In tin snips, a blade's 7.8 mm thick tang turns between the two walls of a handle, which measure 12 mm over their outsides. This pin joins them through 5.2 mm holes and must leave the joint free when its nut, an M4 ISO 10511 locknut 5 mm high with its collar, is fully tight. It carries up to 1.8 kN across its axis. It is also what the storage latch catches: a 1.5 mm plate, its underside 0.7 mm above the handle's outer face, swings in and hooks round it with an inside radius of 3.7 mm, pulling with about 31 N. The plate must not lift off. Assembly is with a No. 2 cross driver from the latch side; the yearly need is 100,000, for outdoor use.

Tight nut and free joint together mean a shoulder screw. The 5 mm shank is 12.1 mm long, 0.1 mm more than the handle, and the nut tightens against its end. In double shear, 1.8 kN over 2 × 19.6 mm² is only 46 MPa.

Above the handle the screw swells to a post 6.5 mm in diameter and 4.5 mm tall. Its 3.25 mm radius seats in the 3.7 mm hook, and its lower end bears on the wall. The latch's top face runs 2.2 mm above the handle, so there is 2.3 mm to spare under the 9 mm domed head, which keeps the plate from lifting off.

Apart from a short neck between shank and thread, the diameters step down from head to tip, which suits cold heading in 23MnB4. The M4 thread is rolled, and the screw is hardened and nickel plated against rain.

The model, in OpenSCAD:

```openscad
// Latch post.

$fn = 96;

WIDTH = 12;
HEAD_D = 9;
HEAD_RIM = 0.8;
HEAD_H = 3.2;
CROSS_ARM = [[0.7, -0.7], [2.2, -0.4], [2.2, 0.4]];  // one arm of the No. 2 cross recess, with upright walls
CROSS_DEEP = 2.5;
POST_D = 6.5;
POST_H = 4.5;
PIN_D = 5;
END_PLAY = 0.1;  // a screw's plain shank spans its whole joint, and its nut is tightened on the shank's end
SCREW_D = 4;
THREAD_L = 7;
NECK_D = 3.1;
NECK_L = 1;
POST_SHANK = WIDTH + END_PLAY;
CROSS = [
    for (t = [[1, 0], [0, 1], [-1, 0], [0, -1]], p = CROSS_ARM)
        [t[0] * p[0] - t[1] * p[1], t[1] * p[0] + t[0] * p[1]]
];
eps = 0.01;

plain = POST_SHANK;
post = POST_H;
length = plain + THREAD_L;
rim = post + HEAD_RIM;
top = post + HEAD_H;

// the domed top of the head, level at the axis
dome_h = top - rim;
dome_r = (pow(HEAD_D / 2, 2) + pow(dome_h, 2)) / (2 * dome_h);
dome_a = asin(HEAD_D / 2 / dome_r);

// points of an arc about c, from angle a0 to angle a1
function arc(c, r, a0, a1) =
    let (n = ceil($fn * abs(a1 - a0) / 360))
    [for (i = [0 : n]) let (a = a0 + (a1 - a0) * i / n) c + r * [cos(a), sin(a)]];

module screw() {
    rotate_extrude()
        polygon(concat(
            [
                [0, -length],
                [SCREW_D / 2 - 0.4, -length],
                [SCREW_D / 2, 0.6 - length],
                [SCREW_D / 2, -plain - NECK_L],
                [NECK_D / 2, -plain - NECK_L],
                [NECK_D / 2, -plain],
                [PIN_D / 2, -plain]
            ],
            // both edges of the post's lower face, then both edges of the head's underside
            arc([PIN_D / 2 + 0.2, -0.2], 0.2, 180, 90),
            arc([POST_D / 2 - 0.2, 0.2], 0.2, -90, 0),
            arc([POST_D / 2 + 0.3, post - 0.3], 0.3, 180, 90),
            arc([HEAD_D / 2 - 0.3, post + 0.3], 0.3, -90, 0),
            arc([0, top - dome_r], dome_r, 90 - dome_a, 90)
        ));
}

module recess() {
    translate([0, 0, top - CROSS_DEEP])
        linear_extrude(CROSS_DEEP + eps)
            polygon(CROSS);
}

difference() {
    screw();
    recess();
}
```
